Two parallel tubes form the top of a camera head's frame: the robot's arm holds them near the middle, and the frame's legs hang from their ends. Along the tube, from the pan axis, four slit clamps with 38.1 mm bores, each 30 mm thick, grip it at −262, −135, +135 and +267 mm. Beyond the outer clamps stand solid blocks, with faces at −277 and +282 mm, so nothing may project there. The head weighs about 80 kg with camera, and at the track's buffer its sway bends each tube by up to 120 N m beside the inner clamps. The clamps are loosened and tightened again when the frame is rebuilt. Twelve tubes a year.

The clamps fix the outside at 38 mm, which leaves the wall and the alloy to choose. With a 3 mm wall the section modulus is π (38⁴ − 32⁴) / (32 × 38) = 2,680 mm³, so 120 N m gives 45 MPa. 6063-T6 carries that with ample reserve, and 3 mm also stands up to repeated clamping.

It is drawn tube, sawn to 559 mm (+0/−1) and anodised black, and at most 38.05 mm outside once anodised. Extruded tube may be some 0.3 mm oversize, and then wouldn't enter the 38.1 mm bores. That length brings both ends flush with the outer clamps, or 1 mm short at most, so each clamp grips over at least 29 of its 30 mm and the blocks beyond keep the tube from creeping out. A longer tube would hold the blocks apart.

There are no holes or flats. The clamps hold by friction anywhere along the tube, and a drilled hole would weaken it exactly where it bends most. The anodised skin resists scoring when a clamp is slid along.

The part in FreeCAD (millimetres):

```python
"""Top tube."""

import FreeCAD as App
import Part
from FreeCAD import Vector

LARGE_TUBE = 38
SMALL_TUBE = 30
TUBE_WALL = 3
CLAMP_SIZE = {LARGE_TUBE: (240, 56, 30), SMALL_TUBE: (232, 46, 24)}
YOKE_Y = 305


def head_tube(d, start, end):
    base = Vector(0, 0, start)
    outside = Part.makeCylinder(d / 2, end - start, base)
    bore = Part.makeCylinder(d / 2 - TUBE_WALL, end - start, base)
    return outside.cut(bore)


tube = head_tube(LARGE_TUBE, CLAMP_SIZE[LARGE_TUBE][1] / 2 - YOKE_Y, YOKE_Y - CLAMP_SIZE[SMALL_TUBE][1] / 2)

result = tube
Part.show(result)
```
